Datum: the middle of the box's lower front edge.

- Houses the controls of a 230 V heat press, behind the head, read and worked by someone standing in front. 400 a year.
- Its front bears on two steel straps, with M5 screws at ±64 mm, 33 and 121 mm up. The uprights beside it are 194 mm apart.
- Panel controller: 72 mm square bezel, cut-out 68 to 68.7 mm, 68 mm deep with terminals.
- Main breaker: 45 x 36 mm front that passes through the panel from inside, 52 mm deep with terminals, M3 screws 46 mm apart.
- Conduit to the head: M20 gland in front, at (-52, 79).
- Supply cord (M20) and switch lead (M12) enter from below.
- A relay, 45 x 58 x 22 mm, sits inside a removable back, its heat sink outside.
- The metal must be earthed. Lint is about.

The operator looks down over the head, so the top slopes at 25 degrees, 152 mm high in front and about 204 behind, and carries controller and breaker side by side. At 176 mm wide the box leaves 9 mm to each upright. It is 111 mm deep at the top, and the back leans in by 6 degrees.

One blank of 1.2 mm DC01 makes front, top, floor and sides. It is laser cut and folded, with corner reliefs, and the side seams are welded. Two 20 mm returns frame the open back and take clinch nuts for its cover, so all wiring is reached from behind.

The controller's opening is cut at 68.5 mm, so that it stays above 68 once powder coated. Cord and lead enter through the floor. Four slots of 40 x 4 mm let cooling air in there, where little lint settles. An M4 stud hole beside the cord's entry takes the earth. Clinch-nut holes in front match the strap screws.

CAD program (CadQuery, mm):

```python
"""Control box. One blank: the front, with top, floor and sides folded back, and two returns for the back. The sides' four seams are welded and dressed."""

from math import cos, radians, sin, tan
import cadquery as cq

SHEET, BEND_R = 1.2, 1.2
CLEAR = {3: 3.4, 4: 4.5, 5: 5.5, 6: 6.6, 8: 9}  # clearance holes, ISO 273
GLAND_HOLE = {12: 12.5, 20: 20.5}  # metric glands, EN 62444
SIDES = (-1, 1)
STRAP_ZS = (245, 333)
STRAP_SCREW_Y = 64
SEAM = 0.2
BOX_Z, BOX_W, BOX_H, BOX_DEPTH, SLOPE, LEAN = 212, 176, 152, 111, 25, 6
BOX_REAR_H = BOX_H + BOX_DEPTH * tan(radians(SLOPE))
BOX_FLOOR = BOX_DEPTH - BOX_REAR_H * tan(radians(LEAN))
BACK_H = BOX_REAR_H / cos(radians(LEAN))
RETURN, BACK_SCREW_Y, BACK_SCREW_INSET = 20, 65, 13
CONTROLLER_CUT = 68.5
CONTROLLER_AT = (-44, -11)
BREAKER_L = 45
BREAKER_W = 36
BREAKER_EARS = 46
BREAKER_AT = (-52, 56)
BOX_GLAND_AT = (-52, 79)  # y, z
CORD_AT = (-45, -58)
SENSOR_LEAD_AT = (-45, 10)
STUD_AT = (-55, -24)
VENT_W = 4
VENT_L = 40
VENT_PITCH = 10
FLOOR_VENTS_AT = (-45, 58)
CLINCH_HOLE = {4: 5.4, 5: 6.4}
TOP = cq.Plane(
    origin=(0, 0, BOX_H),
    xDir=(cos(radians(SLOPE)), 0, -sin(radians(SLOPE))),
    normal=(sin(radians(SLOPE)), 0, cos(radians(SLOPE))),
)
BACK = cq.Plane(
    origin=(-(BOX_FLOOR + BOX_DEPTH) / 2, 0, BOX_REAR_H / 2),
    xDir=(0, -1, 0),
    normal=(-cos(radians(LEAN)), 0, -sin(radians(LEAN))),
)
BACK_SCREWS = [(i * BACK_SCREW_Y, j * (BACK_H / 2 - BACK_SCREW_INSET)) for i in SIDES for j in SIDES]
STRAP_SCREWS = [(s * STRAP_SCREW_Y, z - BOX_Z) for s in SIDES for z in STRAP_ZS]


def channel(width, depth, length):
    """Sheet folded to a U, with its web on z = 0 and its legs below; it runs along y."""
    base = cq.Workplane("XY", origin=(0, 0, -depth))
    outer = (
        base.box(width, length, depth, centered=(True, True, False))
        .edges(">Z and |Y")
        .fillet(BEND_R + SHEET)
    )
    inner = (
        cq.Workplane("XY", origin=(0, 0, -depth))
        .box(width - 2 * SHEET, length, depth - SHEET, centered=(True, True, False))
        .edges(">Z and |Y")
        .fillet(BEND_R)
    )
    return outer.cut(inner)


fold = BEND_R + SHEET
outline = [(0, 0), (0, BOX_H), (-BOX_DEPTH, BOX_REAR_H), (-BOX_FLOOR, 0)]
half_w = BOX_W / 2 - SHEET - SEAM
box = (
    cq.Workplane("XZ", origin=(0, half_w, 0))
    .polyline(outline)
    .close()
    .extrude(2 * half_w)
    .edges("|Y")
    .fillet(fold)
    .faces("|Y")
    .shell(-SHEET)
)
box = box.cut(cq.Workplane(BACK).box(BOX_W, BACK_H - 2 * RETURN, 4 * SHEET))

for s in SIDES:  # corner reliefs
    box = box.cut(
        cq.Workplane("XY", origin=(0, s * BOX_W / 2, -SHEET))
        .box(2 * (fold + SHEET), 2 * fold, BOX_H, centered=(True, True, False))
    )
    box = box.cut(
        cq.Workplane(TOP)
        .center(0, s * BOX_W / 2)
        .box(2 * (fold + SHEET), 2 * fold, 2 * fold)
    )

front = cq.Plane(origin=(0, 0, BOX_H / 2), xDir=(0, 1, 0), normal=(1, 0, 0))
folded = channel(BOX_W, 2 * fold, BOX_H - 2 * (fold + SHEET))
box = box.union(cq.Workplane(obj=folded.val().moved(front.location)))

front_strip = cq.Workplane("XY", origin=(-fold - SHEET, 0, -SHEET)).box(
    2 * (fold + SHEET), 2 * BOX_W, BOX_REAR_H, centered=(False, True, False)
)
for s in SIDES:
    side = (
        cq.Workplane("XZ", origin=(0, s * (BOX_W - SHEET) / 2 + SHEET / 2, 0))
        .polyline(outline)
        .close()
        .extrude(SHEET)
        .edges("|Y")
        .fillet(fold)
        .cut(front_strip)
    )
    box = box.union(side)

box = (
    box.copyWorkplane(cq.Workplane(TOP))
    .pushPoints([CONTROLLER_AT])
    .rect(CONTROLLER_CUT, CONTROLLER_CUT)
    .center(*BREAKER_AT)
    .rect(BREAKER_L + 1, BREAKER_W + 1)
    .rarray(1, BREAKER_EARS, 1, 2)
    .circle(CLEAR[3] / 2)
    .cutBlind(-2 * SHEET)
)
box = (
    box.copyWorkplane(cq.Workplane("YZ"))
    .pushPoints(STRAP_SCREWS)
    .circle(CLINCH_HOLE[5] / 2)
    .pushPoints([BOX_GLAND_AT])
    .circle(GLAND_HOLE[20] / 2)
    .cutBlind(-2 * SHEET)
)
box = (
    box.copyWorkplane(cq.Workplane(BACK))
    .pushPoints(BACK_SCREWS)
    .circle(CLINCH_HOLE[4] / 2)
    .cutBlind(-2 * SHEET)
)
box = (
    box.copyWorkplane(cq.Workplane("XY"))
    .pushPoints([CORD_AT])
    .circle(GLAND_HOLE[20] / 2)
    .pushPoints([SENSOR_LEAD_AT])
    .circle(GLAND_HOLE[12] / 2)
    .pushPoints([STUD_AT])
    .circle(4 / 2)  # M4 earth stud
    .center(*FLOOR_VENTS_AT)
    .rarray(1, VENT_PITCH, 1, 4)
    .slot2D(VENT_L, VENT_W)
    .cutBlind(2 * SHEET)
)

result = box
```
